At the rear of each rubber track an idler is pushed back to keep the belt tight. This part carries the idler's axle and slides lengthwise in a fixed guide.

Datum: the axle's centre in the normal setting, y forward.
- Axle: 25.4 mm round, crosswise, fixed in the part.
- Guide: square bore of 45.4 mm, from y = 73 to a closed end at y = 303 mm.
- Inside the part: a spring 37 mm across, which presses on the axle, and a round nut of 38 mm from y = 184 to 224 mm.
- A stop screw in the nut, with a 13 mm head at y = 192, sticks out through the outboard side. It must let the part move 2 mm forward and 16 mm back from the nut.
- Nut and part together are set up to 50 mm forward or 20 mm back.
- Loads: 1.2 kN from the spring; blows of 6 kN upward on the axle; 3.5 kN forward on the axle when the drive pulls the belt hardest, which the spring and then the stop screw take.
- Mud, water. 600 a year.

The guide is square outside this part and spring and nut are round inside it, so a square tube fits between. In S355, 44.45 mm with a 3 mm wall, it has 0.95 mm of play in the guide before paint, and its 38.45 mm bore just passes the 38 mm nut. The weld bead inside ordinary welded tube would jam the nut, so the tube must be ordered with that bead removed and a bore of at least 38.3 mm.

The blow bends it most at the guide's mouth when it is furthest back: 73 + 20 + 16 = 109 mm of overhang, so 654 Nm. Over 5,950 mm³, with the corners rounded, that is 110 MPa.

The tube is sawn to 267 mm. It ends 24 mm behind the axle and 243 mm ahead, so it still covers the nut, and stays 8 mm short of the guide's end when fully forward. Furthest back, 134 mm remains in the guide.

Milling adds 25.6 mm holes for the axle, which is welded in, and a slot 14 x 31 mm in the outboard wall only: the 13 mm head plus 18 mm of movement. The hardest pull on the belt brings the slot's rear end against the head: 3.5 kN less the spring's 1.2 kN leaves 2.3 kN, or 59 MPa on 13 x 3 mm. It is painted after welding.

The model, in build123d:

```python
"""Idler slider. The axle's centre, the brief's datum, lies at y = -543 here; x points outboard and z up."""

from math import acos, sin, tan
from build123d import *

CAP_HEAD = {3: (5.5, 2.5), 4: (7, 3), 5: (8.5, 4), 6: (10, 5), 8: (13, 6)}  # across, key
AXLE_HOLE = 25.6
IDLER_Y = -543
IDLER_TRAVEL, TAKE_UP = (-20, 50), (-16, 2)  # by the screw; and from there by the spring
SLIDER, SLIDER_Y = (44.45, 44.45, 3), (-567, -300)
NUT_Y = -319
STOP_Y = NUT_Y - 32
STOP_SLOT = 14


def path(points, closed=False):
    """A wire through corners (x, y) or (x, y, radius)."""
    corners, edges, marks = [Vector(p[0], p[1]) for p in points], [], []
    for k, (p, at) in enumerate(zip(points, corners)):
        if len(p) < 3 or not p[2]:
            marks.append([at])
            continue
        a, b = (corners[k - 1] - at).normalized(), (corners[(k + 1) % len(points)] - at).normalized()
        half = acos(a.dot(b)) / 2
        marks.append([at + a * (p[2] / tan(half)), at + (a + b).normalized() * (p[2] / sin(half) - p[2]), at + b * (p[2] / tan(half))])
    for k, mark in enumerate(marks):
        if len(mark) == 3:
            edges.append(Edge.make_three_point_arc(*mark))
        if closed or k + 1 < len(marks):
            edges.append(Edge.make_line(mark[-1], marks[(k + 1) % len(marks)][0]))
    return Wire(edges)


def outline(points):
    """The face inside corners (x, y) or (x, y, radius), looking up."""
    turning = sum(a[0] * b[1] - b[0] * a[1] for a, b in zip(points, [*points[1:], points[0]]))
    return Face(path(points if turning > 0 else points[::-1], closed=True))


def oblong(w, h, r=0):
    return outline([(-w / 2, -h / 2, r), (w / 2, -h / 2, r), (w / 2, h / 2, r), (-w / 2, h / 2, r)])


def box_tube(w, h, wall):
    return Face(oblong(w, h, 2 * wall).outer_wire(), [oblong(w - 2 * wall, h - 2 * wall, wall).outer_wire()])


def holes(d, points, plane=Plane.XY, depth=None):
    """Holes square to a plane: right through, or to that depth on each side of it."""
    with Locations(plane), Locations(*points):
        Hole(d / 2, depth)


GUIDE_SLOT, SLIDER_SLOT = ((STOP_Y + way * (a + b) / 2, b - a + CAP_HEAD[8][0]) for way, (a, b) in ((1, IDLER_TRAVEL), (-1, TAKE_UP)))  # middle, length

with BuildPart() as p:
    extrude(Plane.XZ.offset(-SLIDER_Y[1]) * box_tube(*SLIDER), SLIDER_Y[1] - SLIDER_Y[0])
    holes(AXLE_HOLE, [(IDLER_Y, 0)], Plane.YZ, SLIDER[0])
    with BuildSketch(Plane.YZ), Locations((SLIDER_SLOT[0], 0)):
        SlotOverall(SLIDER_SLOT[1], STOP_SLOT)
    extrude(amount=SLIDER[0], mode=Mode.SUBTRACT)

result = p.part
```
